In the slipping clutch of a motorised door, a crank turns between two friction linings on a hub. This piece sits between the upper lining and the spring above it. It must pass the spring's force on evenly, and must not let the slipping crank turn the spring or the nut over it. The lining is 20 mm outside and 12 mm inside. The disc spring is 20 mm across, rests on its outer rim and presses with 500 N. The lining is centred on the hub's 11.9 mm seat, which ends 0.5 mm below the lining's top. The spring is centred on the hub's M10 thread above that seat, which has one flat along it, 4 mm from the axis. The clutch slips at 2.5 N m, half of it through this lining. It runs dry and indoors, and 400 are needed a year.

The hub's flat offers the simplest lock: a washer with a D-shaped hole turns with the hub, so the slip stays at the lining and the nut keeps its setting.

The hole is 10.4 mm with its flat 4.2 mm from the centre, 0.2 mm clear all round, so the washer slides down the thread and follows the spring. Under load that play lets the washer turn and shift until its own flat, then 4.4 mm from the hub's axis, meets the end of the hub's flat, 5 mm from the axis. Half the slip torque, 1.25 N m, bears there on a lever of √(5² − 4.4²) = 2.37 mm, with some 530 N. A 2 mm thickness gives that edge enough metal, and keeps the washer flat under the spring's rim.

At 20 mm outside it covers the lining exactly. Stainless 304 sheet needs no plating, which would wear off against the lining, and a laser cuts the D in the same pass as the rim.

The part in build123d (millimetres):

```python
"""Pressure washer. Turns with the hub by its flat, so that the slipping crank can't work on the nut."""

from build123d import *

HUB_D = 20
HUB_THREAD = 10
HUB_FLAT = 4
HUB_WASHER = 2


def patch(u0, u1, v0, v1, radius=0):
    """A rectangle by its edges."""
    with BuildSketch(mode=Mode.PRIVATE) as outline:
        with Locations(((u0 + u1) / 2, (v0 + v1) / 2)):
            Rectangle(abs(u1 - u0), abs(v1 - v0))
        if radius:
            fillet(outline.vertices(), radius)
    return outline.sketch.face()


def disc(u, v, d):
    with BuildSketch(mode=Mode.PRIVATE) as outline:
        with Locations((u, v)):
            Circle(d / 2)
    return outline.face()


with BuildPart() as washer:
    with BuildSketch():
        Circle(HUB_D / 2)
        add(disc(0, 0, HUB_THREAD + 0.4) - patch(HUB_FLAT + 0.2, HUB_D, -HUB_D, HUB_D), mode=Mode.SUBTRACT)
    extrude(amount=HUB_WASHER)

result = washer.part
```
